Between fuel tank and engine, a drone's body needs a wall that stops fire and carries the generator set. x is across from the middle, z from the ground.

- The body here is an oval, 227.6 wide and 257.6 high, centred at z = 322. Stay at least 3.8 mm inside its surface. A nylon frame behind the wall, on the engine's side, reaches 14 mm in.
- Frame threads, M3: (±59.5, 419.4), (±100.2, 352.9), (±85, 254.1), (±35.5, 210.6).
- Generator set: four M5 rubber mounts at x = ±42, z = 311 and 379, each pulling or pushing about 85 N in a landing. The parts facing the wall reach 100 °C.
- Two electrical boxes: M3 at (±31.5, 270) and (±24.5, 234).
- Grommets for 3 mm sheet: 20 mm grooves at (-48, 406) and (52, 404) for cables, 9 mm at (0, 404) for a fuel hose.
- Yearly need: 24.

The grommets fix the thickness at 3 mm. In that thickness phenolic laminate is a stiff plate; it stands the 100 °C beside it, and in a fire it chars instead of melting. It is cut by laser and needs no finish.

The outline is an oval of four arcs, about 218 x 248 mm. It keeps 4.8 mm from the body's surface, 1 mm more than asked, and overlaps the frame by some 9 mm all round. With eight screws in that overlap, the edge stays closed in service, but with a bare frame not in a fire: the nylon melts at about 180 °C, and the screws' threads go with it. So the frame's designer is asked for an intumescent coating, 0.5 mm thick, that swells before the nylon melts. It must cover the frame's whole engine side and inner edge, also out in the two hollow wing roots, which the frame closes with 5 mm of nylon alone. A burn test must show how long edge and roots then hold.

Every hole is round and goes straight through, so one cut makes them all: twelve of 3.4 mm for frame and boxes, four of 5.5 mm for the mounts, two of 20 mm and one of 9 mm for the grommets. There are no other openings, since each would be a way for flame. The two cable grommets alone would still be one: their cables fill at most 55 of the 201 mm² in each 16 mm bore. The rest is stopped with fire-resistant sealant once the cables are in. On the engine's side the sealant also covers all three grommets and grips the plate round them, since their rubber burns away in a fire.

The plate's bending under the engine mounts is still to be tested in a drop.

The part in CadQuery (millimetres):

```python
"""Firewall. Once the cables are in, fire-resistant sealant stops its grommets, and covers them on the engine's side."""

import math
import cadquery as cq

PLY = 3
CLEAR = {2.5: 2.9, 3: 3.4, 4: 4.5, 5: 5.5}
BOOM_Z = 322
POD_ROWS = [(-610, BOOM_Z, 10.4, 10.4), (-570, BOOM_Z, 17, 18), (-490, 324, 40, 46), (-345, 326, 81, 96), (-240, 324, 103, 118), (-130, 321, 120, 135), (20, 320, 133, 148),
            (160, 319, 134, 149), (320, 313, 118, 132), (455, 302, 88, 98), (550, 292, 50, 54), (600, 286, 6, 6)]  # y, middle, half width, half height
FIREWALL_Y = -175
HOSE = 5
FIREWALL_HOLES, FUEL_HOLE = ((-48, 406), (52, 404)), (0, 404)  # the rear wing's cables, the generator set's
GROMMET, HOSE_GROMMET = (16, 20, 25, 21.4, 2), (HOSE, 9, 13, 10.4, 2)  # bore, groove, flange, lip, and their thickness
FIREWALL_SCREWS = (35, 75, 125, 160)
CRANK_Z = 345
MOUNT_HOLES = (84, 68)
RECTIFIER, RECTIFIER_Z, IGNITION, IGNITION_Z = (54, 30, 18), 270, (40, 26, 16), 234
EAR = (9, 2)  # each has two, for M3


def pod_row(y, inset=0):
    """Middle, half width and half height at y, on a smooth curve through the rows."""
    rows = [(r[0], r[1], r[2] ** 2, r[3] ** 2) for r in POD_ROWS]
    k = min(max(sum(r[0] <= y for r in rows) - 1, 0), len(rows) - 2)
    span, t, values, slopes = rows[k + 1][0] - rows[k][0], (y - rows[k][0]) / (rows[k + 1][0] - rows[k][0]), [], []
    for i in (1, 2, 3):
        steps = [(b[0] - a[0], (b[i] - a[i]) / (b[0] - a[0])) for a, b in zip(rows, rows[1:])]
        rates = [0, *((g * q + h * p) / (g + h) for (g, p), (h, q) in zip(steps, steps[1:])), steps[-1][1]]
        a, b, p, q = rows[k][i], rows[k + 1][i], rates[k] * span, rates[k + 1] * span
        c, d = 3 * (b - a) - 2 * p - q, 2 * (a - b) + p + q
        values.append(a + t * (p + t * (c + t * d)))
        slopes.append((p + t * (2 * c + 3 * t * d)) / span)
    return values[0], *(math.sqrt(v) - inset * math.sqrt(1 + s * s / (4 * v)) for v, s in zip(values[1:], slopes[1:]))


FIREWALL_SPOTS = [(side * pod_row(FIREWALL_Y, 10)[1] * math.sin(a), pod_row(FIREWALL_Y)[0] + pod_row(FIREWALL_Y, 10)[2] * math.cos(a)) for a in map(math.radians, FIREWALL_SCREWS) for side in (-1, 1)]
ENGINE_BOX_SPOTS = [(side * (box[0] + EAR[0]) / 2, z) for box, z in ((RECTIFIER, RECTIFIER_Z), (IGNITION, IGNITION_Z)) for side in (-1, 1)]
MOUNT_SPOTS = [(sx * MOUNT_HOLES[0] / 2, CRANK_Z + sz * MOUNT_HOLES[1] / 2) for sx in (-1, 1) for sz in (-1, 1)]


def upright(y):
    """A workplane across the pod; it extrudes aft."""
    return cq.Workplane("XZ", origin=(0, y, 0))


def frame_outline(y, inset):
    """The points of an oval of four arcs that lies inside the pod's section."""
    middle, wide, high = pod_row(y, inset)
    small = 0.9 * wide * wide / high + 0.1 * wide
    lift = high - small
    shift = (lift * lift - (wide - small) ** 2) / (2 * (wide - small))
    reach = math.hypot(shift, lift)
    cx, cz = small * shift / reach, lift + small * lift / reach
    spots = [(cx, cz), (0, high), (-cx, cz), (-wide, 0), (-cx, -cz), (0, -high), (cx, -cz), (wide, 0), (cx, cz)]
    return [(x, middle + z) for x, z in spots]


outline = frame_outline(FIREWALL_Y, 4.8)

result = (
    upright(FIREWALL_Y + PLY)
    .moveTo(*outline[0])
    .threePointArc(outline[1], outline[2])
    .threePointArc(outline[3], outline[4])
    .threePointArc(outline[5], outline[6])
    .threePointArc(outline[7], outline[8])
    .close()
    .pushPoints(FIREWALL_SPOTS + ENGINE_BOX_SPOTS).circle(CLEAR[3] / 2)
    .pushPoints(MOUNT_SPOTS).circle(CLEAR[5] / 2)
    .pushPoints(FIREWALL_HOLES).circle(GROMMET[1] / 2)
    .pushPoints([FUEL_HOLE]).circle(HOSE_GROMMET[1] / 2)
    .extrude(PLY)
)
```
